The owner of a voltage stabiliser works its menu with four arrow keys: left, down, up and right. One key design is to serve all four places, turned to suit. Distances are from the rear end of the guide in the front panel, along the key's axis.
- Guide: a triangular hole, 8.4 mm from centre to sharp corner, corners rounded to 1.6. It narrows by 1 degree toward the front.
- The panel's face is 4.9 mm in front at the two inner keys and 4.0 mm at the outer two.
- Behind, on the axis, is a tactile switch. Its plunger is 3.5 mm across and its top is 6.0 mm behind the guide's end. It travels 0.3 mm at 1.6 N.
- The key goes in from behind and must not fall out forward, nor hold its switch pressed.
- The display's edge passes 7.5 mm from the axis of the nearest key.
- Dry room, 0 to 40 °C.
- 4,800 a year.

The guide's shape makes the key an arrow and keeps it from turning. I mould it in flame-retardant ABS, as a triangle 0.2 mm smaller than its hole all round and with the same 1 degree of draft.

A flange behind the guide keeps the key in. It is round, so it needs the same room whichever way the arrow points. Its radius of 6.9 mm just covers the hole's corners, which reach 6.8, and stays inside the 7.5 mm to the display.

A stem on the axis reaches 5.6 mm behind the flange's face. When it touches the plunger, the flange is 6.0 - 5.6 = 0.4 mm short of the guide. That float absorbs tolerances, so no switch is held down.

The front then stands 5.3 mm ahead of the guide's end, 0.4 mm proud of the face at the inner keys. Pressed by 0.3 mm, it still doesn't sink below the panel.

Solid, the key would be 6.9 mm thick with its flange and its face would sink in cooling. It is therefore hollow, with 1.1 mm walls and a 1.5 mm face.

CAD program (CadQuery, mm):

```python
"""Key. z = 0 is the face of the flange, which stops against its guide on the bezel's back."""

import cadquery as cq

GUIDE_Z = -1.5
KEY_R = 8
KEY_CORNER = 1.4
KEY_TOP = 3.8
KEY_FLANGE_R, KEY_FLANGE_T, KEY_WALL, KEY_FACE_T, KEY_STEM_D = 6.9, 1.2, 1.1, 1.5, 2.2
KEY_FLOAT = 0.4  # between flange and guide, so that no switch is held pressed
KEY_Z = GUIDE_Z - KEY_FLOAT
SWITCH_H = 5
PANEL_BOARD_Z = -12.5


def arrow(z, grow=0):
    """Outline of a key at height z, pointing along x."""
    return (
        cq.Workplane("XY", origin=(0, 0, z))
        .polygon(3, 2 * (KEY_R - 2 * KEY_CORNER))
        .offset2D(KEY_CORNER + grow)
    )


ceiling = KEY_TOP - KEY_Z - KEY_FACE_T
key = arrow(0).extrude(KEY_TOP - KEY_Z, taper=1).faces(">Z").edges().fillet(0.4)
key = key.union(cq.Workplane("XY").circle(KEY_FLANGE_R).extrude(-KEY_FLANGE_T))

# Hollow behind, with a stem down to the switch
key = key.cut(arrow(-KEY_FLANGE_T, -KEY_WALL).extrude(KEY_FLANGE_T + ceiling, taper=1))
stem_end = PANEL_BOARD_Z + SWITCH_H - KEY_Z
stem = cq.Solid.makeCone(
    KEY_STEM_D / 2, KEY_STEM_D / 2 + 0.1, ceiling - stem_end, pnt=cq.Vector(0, 0, stem_end)
)
key = key.union(cq.Workplane(obj=stem))
key = key.edges().filter(lambda e: abs(e.Center().z - ceiling) < 0.01).fillet(0.3)

result = key
```
